The instrument mast of a buoy stands on a stainless steel plate at the top of a welded stand. This part holds its foot. Datum: the plate's upper face.

- Mast: aluminium pipe, 33.7 mm outside, resting on the plate.
- One M6 bolt crosses mast and socket 28 mm up. The mast must come off with hand tools.
- The plate has a 10 mm drain hole on the mast's axis, which must stay open.
- A 60 m/s gust bends the mast's foot with about 150 N m.
- Permanent spray. The stand is coated after welding.
- One for each buoy, 60 a year.

The plate is stainless, so a piece of 316 tube can be welded to it directly. Tube of 42 × 4 mm has a 34 mm bore, 0.3 mm over the mast. It also leaves the drain hole open.

The tube's wall takes the bending and the bolt only keeps the mast from lifting or turning. At the foot, 150 N m gives 150,000/4,150 mm³ = 36 MPa. At the 6.2 mm cross hole, where the section is weakest, it is at most 45 MPa. Both are modest for 316, even beside a weld.

The socket is 45 mm high, which leaves 17 mm of tube above the bolt's centre. It is sawn from stock tube and cross-drilled before welding. The wall of such tube may be 10% over size, which leaves a bore of 33.2 mm and keeps the mast out. So each socket is tried with a piece of mast pipe after welding, and a tight one is opened to 34 mm before coating. Its bore is plugged during coating, or the mast would no longer enter.

The bore thus stays bare. If the mast is fitted dry, salt water stands in the gap of 0.15 mm round it. There the aluminium corrodes against the stainless steel, and its oxide jams the mast, which then no longer comes off with hand tools. So the lowest 45 mm of the mast, its end and the bolt are covered with a waterproof insulating paste, free of copper and graphite, which fills the gap and keeps the water out. This is done when the mast is fitted and again at each service, for which the mast is drawn. The paste goes on the mast and not into the bore, where the mast would push it down over the drain hole.

The part in CadQuery (millimetres):

```python
"""Mast socket."""

import cadquery as cq

SOCKET_D, SOCKET_WALL, SOCKET_H, SOCKET_BOLT_Z = 42, 4, 45, 28  # the bore stays bare, and the mast is fitted in insulating paste

blank = (
    cq.Workplane("XY")
    .circle(SOCKET_D / 2)
    .circle(SOCKET_D / 2 - SOCKET_WALL)
    .extrude(SOCKET_H)
)
cross_hole = (
    cq.Workplane("YZ", origin=(0, 0, SOCKET_BOLT_Z))
    .circle(6.2 / 2)
    .extrude(SOCKET_D / 2 + 1, both=True)
)

result = blank.cut(cross_hole)
```
